In a small hydraulic tank, oil that has just come back carries air, and it shouldn't go straight to the pump. This part makes it take a longer way.

Datum: the tank's inside floor and its left inside wall.
- The tank is steel, 290 mm long and 190 wide inside. Its walls come down over the floor, which can carry this part.
- The return pipe comes down at 95 from the left and ends 107 above the floor.
- The outlet, a 38 hole, is centred at 257 from the left, 37 above the floor.
- A level probe hangs at 150 from the left, 10 mm thick, and a dipstick at 200.
- Oil stands 178 above the floor at its lowest, with 40 l/min flowing.
- The only drain is at 70 from the left.
- 150 a year.

A weir across the tank sends the returning oil up and over, so air can rise out before the oil sinks to the outlet. A flat piece of 3 mm S235 does it, laser-cut and welded to the floor; the pressure on both sides is nearly the same, so it needs no more thickness.

It stands 165 from the left, between return and outlet, and 10 mm clear of the level probe. At 150 high it rises past the return pipe's end and well past the outlet. The lowest oil is still 28 above its top, and 40 l/min through 28 x 190 mm moves at about 0.13 m/s, slow enough not to draw air.

It is 184 long in a tank 190 wide. The 3 mm gaps at its ends let the outlet side empty through the one drain.

The part in build123d (millimetres):

```python
"""Tank baffle. A weir between the return and the outlet; the gaps at its ends let both sides drain.

The origin is in the middle of the tank, 145 right of its left inside wall, and 6 below its inside floor, at the floor plate's underside.
"""

import math
from build123d import *

SKIN = 3
WALL = 6
TANK_SIZE = (300, 200)
BAFFLE_H = 150


def level(z):
    """Sketch plane in (x, y); it extrudes upward."""
    return Plane.XY.offset(z)


def corner_edges(corners, closed=True):
    """Lines and arcs through corners (u, v) or (u, v, radius)."""
    points, turns, edges = [Vector(*c[:2]) for c in corners], [], []
    for k, p in enumerate(points):
        r = corners[k][2] if len(corners[k]) > 2 else 0
        if r:
            a, b = (points[k - 1] - p).normalized(), (points[(k + 1) % len(points)] - p).normalized()
            half = math.radians(a.get_angle(b)) / 2
            turns.append((p + a * (r / math.tan(half)), p + (a + b).normalized() * (r / math.sin(half) - r), p + b * (r / math.tan(half))))
        else:
            turns.append((p, None, p))
    for k, (start, middle, end) in enumerate(turns):
        if middle is not None:
            edges.append(Edge.make_three_point_arc(start, middle, end))
        following = turns[(k + 1) % len(turns)][0]
        if (closed or k + 1 < len(turns)) and (following - end).length > 1e-5:
            edges.append(Edge.make_line(end, following))
    return edges


def corner_face(corners):
    return Face(Wire(corner_edges(corners)))


def block(x0, x1, y0, y1, z0, z1, r=0, edge=0, mode=Mode.ADD):
    """A block with upright corners of radius r and a top edge of radius edge."""
    solid = Solid.extrude(level(z0) * corner_face([(x0, y0, r), (x1, y0, r), (x1, y1, r), (x0, y1, r)]), (0, 0, z1 - z0))
    add(solid.fillet(edge, solid.edges().group_by(Axis.Z)[-1]) if edge else solid, mode=mode)


with BuildPart() as plate:
    block(20, 20 + SKIN, 8 - TANK_SIZE[1] / 2, TANK_SIZE[1] / 2 - 8, WALL, WALL + BAFFLE_H)

result = plate.part
```
